Two toothed belts take the drive from a pool cleaner's shaft to its front and rear right wheels. This pulley, at the shaft's end, drives both.
- Wheel pulleys: 19 teeth, XL section (5.08 mm pitch). The wheels must turn at the shaft's speed.
- Datum: the shaft's axis, 0.6 mm outside the bearing's face; distances outward.
- Belts: 6.35 mm wide, from 1.7 to 8.05 mm and from 9.6 to 15.95 mm. A separate thin disc between them, 1.2 mm thick, has to be held at 8.2 mm.
- Shaft: 7.94 mm, with a loose 3 x 16 mm cross pin at 3.3 mm. It has a groove for a 12 mm E-clip at 14.7 mm, which must go in from the side.
- Another 12 mm clip, on the bearing's side, reaches to 0.5 mm.
- Torque: 2.1 N m at worst, all of it on one belt.
- Sandy, chlorinated water. 30,000 a year.

Equal speed means 19 teeth here too, 30.2 mm across the tips. Both belts run on one toothed drum 16.2 mm long. It is drafted for moulding, and I give it the standard's exact size midway between the belts, so that neither runs on a pulley noticeably off size.

A flange at the inner end, 37 mm across, keeps the inner belt from walking toward the bearing. The dividing disc catches in two notches cut across the teeth, 1.35 mm wide, which take a slide on each side of the mould.

The cross pin lies in a slot open toward the bearing, with closed ends so that it can't work its way out. A recess 0.6 mm deep clears the bearing's clip. At the outer end a 14.6 mm wide gap in the drum lets the retaining E-clip slide in.

The drum is hollow behind its teeth, about 1.5 mm thick under the grooves, and shrinks evenly. Acetal wears well against belts in wet sand.

The part in FreeCAD (millimetres):

```python
"""Transfer pulley. Its origin is the back of its flange."""

import math
import FreeCAD as App
import Part
from FreeCAD import Vector

DRAFT = 0.6
SHAFT_D, LEAD_IN = 7.938, 0.5  # 5/16 inch bright bar, a slip fit in the bearings
DRIVE_PIN_D, DRIVE_PIN_L = 3, 16  # ISO 2338 pins across the drive shaft, each captive in the slot of its hub
CLIP_D = 12
BELT_PITCH = 5.08
PULLEY_TEETH = 19
BELT_CORD, FLUTE_DEPTH, FLUTE_FLOOR, FLUTE_FLANK = 0.254, 1.65, 1.32, 25  # XL pulley to ISO 5294: the pitch line above its tips, and its groove
PULLEY_R = PULLEY_TEETH * BELT_PITCH / math.tau - BELT_CORD
PULLEY_X, PULLEY_W, PULLEY_HUB, DIVIDER_T, NOTCH_FLOOR, NOTCH_HALF = -54.1, 16.2, 14.6, 1.2, 14.5, 4.5
SHORT_BELT_X = -55.8
DIVIDER_X = -62.3
BELTS_X = DIVIDER_X - DIVIDER_T / 2  # between the two belts the drafted pulleys have the standard's size

Z_AXIS = Vector(0, 0, 1)


def lean(height, angle=DRAFT):
    return height * math.tan(math.radians(angle))


def polar(radius, angle):
    return Vector(radius * math.cos(math.radians(angle)), radius * math.sin(math.radians(angle)), 0)


def polygon(*points):
    return Part.Face(Part.makePolygon(list(points) + [points[0]]))


def turned(*profile):
    """Revolves a profile of (radius, height) about the z axis."""
    return polygon(*(Vector(r, 0, z) for r, z in profile)).revolve(Vector(0, 0, 0), Z_AXIS, 360)


def oblong(x0, x1, y0, y1, start, end, taper=DRAFT):
    """A block between two levels; it narrows toward the end."""
    wires = []
    for z, d in ((start, 0), (end, lean(end - start, taper))):
        points = [Vector(x0 + d, y0 + d, z), Vector(x1 - d, y0 + d, z), Vector(x1 - d, y1 - d, z), Vector(x0 + d, y1 - d, z)]
        wires.append(Part.makePolygon(points + points[:1]))
    return Part.makeLoft(wires, True, True)


def slot_wire(length, width, z):
    r = width / 2
    x = length / 2 - r
    return Part.Wire([
        Part.LineSegment(Vector(-x, -r, z), Vector(x, -r, z)).toShape(),
        Part.Arc(Vector(x, -r, z), Vector(x + r, 0, z), Vector(x, r, z)).toShape(),
        Part.LineSegment(Vector(x, r, z), Vector(-x, r, z)).toShape(),
        Part.Arc(Vector(-x, r, z), Vector(-x - r, 0, z), Vector(-x, -r, z)).toShape(),
    ])


def shaft_bore(z0, z1, play=0.1):
    """The bore for a shaft along z, with a lead-in at each end."""
    r = (SHAFT_D + play) / 2
    return turned((0, z0), (r + LEAD_IN, z0), (r, z0 + LEAD_IN), (r, z1 - LEAD_IN), (r + LEAD_IN, z1), (0, z1))


def pin_boss(start, end):
    length, width = DRIVE_PIN_L + 5, DRIVE_PIN_D + 4.6
    d = lean(end - start)
    return Part.makeLoft([slot_wire(length, width, start), slot_wire(length - 2 * d, width - 2 * d, end)], True, True)


def pin_slot(mouth, floor):
    """The slot in a hub by which a cross pin drives it; its closed ends keep the pin in."""
    x, y = DRIVE_PIN_L / 2 + 0.35, DRIVE_PIN_D / 2 + 0.12
    return oblong(-x, x, -y, y, mouth, floor)


def pulley_teeth(grow, start, sharp, end):
    """An XL pulley to ISO 5294, grown all round for draft or play at its start; the corners of its grooves are sharp up to a level and round off above it."""
    floor = FLUTE_FLOOR / 2 - lean(grow, (90 - FLUTE_FLANK) / 2)
    mouth = floor + lean(FLUTE_DEPTH, FLUTE_FLANK)
    tip = math.sqrt((PULLEY_R + grow) ** 2 - mouth ** 2)
    floor_in, flank_in, tip_in = 180, 90 + FLUTE_FLANK, 180 + 180 / PULLEY_TEETH  # directions into the tooth

    def mirrored(p):
        return Vector(p.x, -p.y, p.z)

    def corner(x, y, z, in1, in2):
        miter = lean(z - start) / math.cos(math.radians((in2 - in1) / 2))
        return Vector(x, y, z) + polar(miter, (in1 + in2) / 2)

    root, apex = (corner(tip - FLUTE_DEPTH, floor, z, flank_in, floor_in) for z in (start, sharp))
    low, high = (corner(tip, mouth, z, flank_in, tip_in) for z in (start, end))
    r = lean(end - sharp)
    centre = Vector(apex.x, apex.y, end)
    on_flank, on_arc, on_floor = (centre + polar(r, a) for a in (flank_in, (flank_in + floor_in) / 2, floor_in))
    half = [root, apex, low, high, on_flank, on_arc, on_floor]
    pitch = App.Rotation(Z_AXIS, 360 / PULLEY_TEETH)
    following = [pitch.multVec(mirrored(p)) for p in (low, high)]

    faces, bottom, top = [], [], []
    for k in range(PULLEY_TEETH):
        turn = App.Rotation(Z_AXIS, 360 * (k + 0.5) / PULLEY_TEETH)
        root1, apex1, low1, high1, flank1, arc1, floor1 = [turn.multVec(mirrored(p)) for p in half]
        root2, apex2, low2, high2, flank2, arc2, floor2 = [turn.multVec(p) for p in half]
        next_low, next_high = [turn.multVec(p) for p in following]
        faces += [
            polygon(low1, root1, apex1, flank1, high1),
            polygon(root1, root2, apex2, floor2, floor1, apex1),
            polygon(root2, low2, high2, flank2, apex2),
            polygon(low2, next_low, next_high, high2),
            Part.LineSegment(apex1, floor1).toShape().revolve(apex1, Z_AXIS, floor_in - flank_in),
            Part.LineSegment(apex2, flank2).toShape().revolve(apex2, Z_AXIS, floor_in - flank_in),
        ]
        bottom += [low1, root1, root2, low2]
        top += [
            Part.LineSegment(high1, flank1).toShape(),
            Part.Arc(flank1, arc1, floor1).toShape(),
            Part.LineSegment(floor1, floor2).toShape(),
            Part.Arc(floor2, arc2, flank2).toShape(),
            Part.LineSegment(flank2, high2).toShape(),
            Part.LineSegment(high2, next_high).toShape(),
        ]
    faces += [polygon(*bottom), Part.Face(Part.Wire(top))]
    return Part.Solid(Part.Shell(faces))


DRIVE_PIN_X = PULLEY_X - 3.3


def divider_notches(reach=20):
    """Notches in the pulley's teeth, in which the divider catches."""
    z = PULLEY_X - DIVIDER_X
    size = (reach - NOTCH_FLOOR, 2 * NOTCH_HALF, DIVIDER_T + 0.15)
    return [Part.makeBox(*size, Vector(x, -NOTCH_HALF, z)) for x in (-reach, NOTCH_FLOOR)]


foot, blend = 1, 0.4
flange = PULLEY_X - SHORT_BELT_X - blend  # the teeth blend into the flange short of the belt's edge
part = turned((0, 0), (18.5, 0), (18.5, 1), (PULLEY_R + 2 * blend, flange), (0, flange))
part = part.fuse(pulley_teeth(lean(PULLEY_X - BELTS_X - foot), foot, flange + 2 * blend, PULLEY_W))
roots = [e for e in part.Edges if e.Length < 5 and all(abs(v.Z - flange) < 1e-4 for v in e.Vertexes)]
part = part.makeFillet(blend, roots)

recess = turned((6.6, 2.6), (11.8, 2.6), (12, PULLEY_W + 1), (0, PULLEY_W + 1), (0, PULLEY_HUB), (6.4, PULLEY_HUB))
rim = [e for e in recess.Edges if isinstance(e.Curve, Part.Circle) and abs(e.Curve.Radius - 11.8) < 1e-4]
part = part.cut(recess.makeFillet(2 * blend, rim))
part = part.fuse(pin_boss(2, 7.2))
part = part.cut(Part.makeCylinder((CLIP_D + 1.5) / 2, 1.6, Vector(0, 0, -1)))
part = part.cut(oblong(-CLIP_D / 2 - 1.3, CLIP_D / 2 + 1.3, 0, 20, PULLEY_HUB, PULLEY_W + 1, -2))  # the E-clip slides in by this gap
for notch in divider_notches():
    part = part.cut(notch)
part = part.cut(shaft_bore(0.6, PULLEY_HUB))
part = part.cut(pin_slot(0, PULLEY_X - DRIVE_PIN_X + DRIVE_PIN_D / 2 + 0.5))

result = part.removeSplitter()
Part.show(result)
```
